In a small teaching car, this shaft carries a belt pulley inside the housing and a brass pinion behind it. Measure from the front face of the front bearing, rearward.
- Two ball bearings, 3 mm bore and 3 mm wide, at 0 to 3 and 47 to 50.
- Pulley between them, 3.1 mm bore, held by an M3 set screw at 41.6.
- Pinion, 3.02 mm bore, from 58.6 to 72, M4 set screw at 68.4. Both screws point the same way.
- Torque 0.034 N m; the teeth push sideways with 6 N at 62.4.
- To change the belt, the shaft is pushed out forward through bearings, pulley and pinion, then put back, many times over. While it is out, the pulley rests in saddles, 0.4 mm low; its bore has no lead-in at the front.
- A suspension tower stands at 89.8.
- 200 a year.

The bearings fix the diameter at 3 mm. The worst bending is at the rear bearing: 6 N x 13.9 mm = 83 N mm, about 40 MPa with the flat cut away, so strength isn't the difficulty. Drawing the shaft is. A set screw that bites into soft steel raises a burr, and the burr then jams in a bearing.

I therefore turn it from 420 stainless steel, harden it and grind it to fit the bearings. One flat, 0.4 mm deep, runs along the whole length. Both set screws bear on it. Left sharp, the flat's edges would lie 2.04 mm apart. The M4 screw's flat point, 2.5 mm across, would reach over both, and the M3 screw's, 2 mm across, over one as soon as it sat more than 0.02 mm off centre. A mark there could stand proud. Both edges are therefore broken by 0.1 mm after grinding. That leaves the flat 1.84 mm wide, and both points still reach over its edges, but these now lie 0.07 mm below the round, so a mark has that much room to rise.

The shaft is 90 mm long, from 3.2 mm ahead of the front bearing to 3 mm short of the tower, which leaves a tail behind the pinion to push on. Chamfers of 0.6 mm at both ends help it into the bores. The rear end leads when the shaft is put back, and 0.3 mm would be too little there: the tip, 2.4 mm across, would find the pulley's 3.1 mm bore only within 0.35 mm of true, and the pulley rests 0.4 mm low. With 0.6 mm the tip is 1.8 mm across, which allows 0.65 mm.

CAD program (build123d, mm):

```python
"""Output shaft, from its front end at z = 0 rearward. The front bearing's front face is at z = 3.2; the flat faces +x."""

from build123d import *

OUT_D = 3
OUT_FLAT = 1.1
OUT_L = 90
OUT_LEAD = 0.6  # at both ends, as the rear one leads when the shaft is put back
EDGE_BREAK = (22.4, 1.367)  # facets 0.1 mm off the flat's edges: degrees round from the flat, and distance from the axis
CENTRED_UP = (Align.CENTER, Align.CENTER, Align.MIN)
CUT = Mode.SUBTRACT
HERE = ((0, 0, 0),)


def block(xs, ys, zs, mode=Mode.ADD, draft=0, at=HERE):
    """A block between two values on each axis, repeated at each offset; with draft it narrows toward the second z."""
    with BuildSketch(Plane.XY.offset(zs[0])) as s:
        with Locations(*at), Locations((sum(xs) / 2, sum(ys) / 2)):
            Rectangle(abs(xs[1] - xs[0]), abs(ys[1] - ys[0]))
    extrude(s.sketch, zs[1] - zs[0], taper=draft, mode=mode)


def around(middle, size):
    return middle - size / 2, middle + size / 2


with BuildPart() as p:
    Cylinder(OUT_D / 2, OUT_L, align=CENTRED_UP)
    chamfer(p.edges().group_by(Axis.Z)[0], OUT_LEAD)
    chamfer(p.edges().group_by(Axis.Z)[-1], OUT_LEAD)
    block((OUT_FLAT, OUT_D), around(0, OUT_D), (0, OUT_L), CUT)
    # The flat's edges are broken, so that a set screw's mark on them stays clear of the bearings
    with Locations(*[Rot(0, 0, s * EDGE_BREAK[0]) * Pos(EDGE_BREAK[1], 0, 0) for s in (-1, 1)]):
        Box(1, OUT_D, OUT_L, align=(Align.MIN, Align.CENTER, Align.MIN), mode=CUT)

result = p.part
```
